The rod of a snap switch is pushed 2.4 mm along x by a plunger, and carries the feet of two leaf springs through the plane of a contact bridge. It must insulate.

Datum: middle of the contacts, rod at rest. The plunger's tip is at x = -15.7. The case is 22 long inside (x ±11), with floor and lid at z = ±3.3; its end wall has a slot 3.2 wide and 3.2 high. A track 3.0 wide between rails on the floor runs from x = 1 to 6.4.

The bridge stands across the rod, its back at x = 0.65, with a window 4.2 high and 14.6 wide. The springs' feet sit at x = -0.95, y = ±1.1, and leave at 35 degrees to x, rising by some 28 degrees as the rod moves; each thrusts with 3 N. A return spring, bore 3.3, stands between x = 3.4 and 11. During assembly the loose bridge must rest on the rod.

Glass-filled nylon stays stiff at the small notches that take the springs' thrust, and a flame-retardant grade suits the place.

The body is 4.4 wide and 3 high, so it passes through the bridge's window. At x = -11 it narrows to a 3 x 3 nose, which runs in the end wall's slot; the shoulder there is the rod's rest stop.

The notches bottom at x = -0.95 and y = ±1.1. Their long flank lies at 25 degrees, which leaves 10 degrees between it and the leaf at rest, and the other flank leans back 30 degrees, so the foot can rock through the stroke without binding.

Behind the bridge a keeper, 2.8 wide and 6.4 high, runs in the track with 0.1 mm each side and stops the rod turning. It is taller than the bridge's window, so the bridge can rest on it while the leaves are sprung in. A tapered square spigot, 2.35 at its root, just grips the return spring's bore and keeps it on during assembly.

The model, in FreeCAD:

```python
"""Rod."""

from math import radians, tan

import FreeCAD as App
import Part
from FreeCAD import Vector

SHAFT_X = -44.05
PLUNGER_TIP = 27.85
SWITCH_X = -0.5
CASE_L = 25
CASE_WALL = 1.5
CASE_FLOOR = -3.3
CONTACT_GAP = 0.7
BRIDGE_T = 0.6
TRIP, NOTCH_Y, ROD_W, ROD_H, SPRING_SEAT, SPIGOT_W, SPIGOT_L = 1, 1.1, 4.4, 3, 3.4, 2.35, 4.4
KEEPER_X = 0.9
KEEPER_W = 2.8
PIVOT_X = (CONTACT_GAP - BRIDGE_T) / 2
NOTCH_X = PIVOT_X - TRIP
LEAF_ANGLE = 35
CASE_INSIDE = CASE_L / 2 - CASE_WALL


def symmetric(half, z):
    """A face from the corners of its +y half, at height z."""
    points = [Vector(x, -y, z) for x, y in half] + [Vector(x, y, z) for x, y in half[::-1]]
    return Part.Face(Part.makePolygon(points + points[:1]))


def keeper_section(z):
    """The keeper's outline at height z, drawn in by its taper of 0.6 degrees."""
    inset = z * tan(radians(0.6))
    x0, x1, y = KEEPER_X + inset, SPRING_SEAT - inset, KEEPER_W / 2 - inset
    return symmetric([(x0, y), (x1, y)], z).OuterWire


def spigot_section(x, w):
    """A square of width w across the rod's axis at x."""
    h = w / 2
    return Part.makePolygon([Vector(x, -h, -h), Vector(x, h, -h), Vector(x, h, h), Vector(x, -h, h), Vector(x, -h, -h)])


nose, notch = SHAFT_X + PLUNGER_TIP - SWITCH_X, ROD_W / 2 - NOTCH_Y
rod = symmetric([(nose, ROD_H / 2), (-CASE_INSIDE, ROD_H / 2), (-CASE_INSIDE, ROD_W / 2), (NOTCH_X - notch * tan(radians(30)), ROD_W / 2),
                 (NOTCH_X, NOTCH_Y), (NOTCH_X + notch / tan(radians(LEAF_ANGLE - 10)), ROD_W / 2), (SPRING_SEAT, ROD_W / 2)],
                -ROD_H / 2).extrude(Vector(0, 0, ROD_H))

# the keeper runs in the case's track; until the set is in the case, the bridge rests on it and keeps its leaves
# each half starts inside the rod
keeper = Part.makeLoft([keeper_section(ROD_H / 3), keeper_section(-CASE_FLOOR - 0.1)], True, True)
keeper_below = keeper.mirror(Vector(0, 0, 0), Vector(0, 0, 1))

# the spigot's root grips the reset spring
spigot_x = SPRING_SEAT - 0.1
spigot = Part.makeLoft([spigot_section(spigot_x, SPIGOT_W),
                        spigot_section(spigot_x + SPIGOT_L, SPIGOT_W - 2 * SPIGOT_L * tan(radians(3)))], True, True)

result = rod.multiFuse([keeper, keeper_below, spigot]).removeSplitter()
Part.show(result)
```
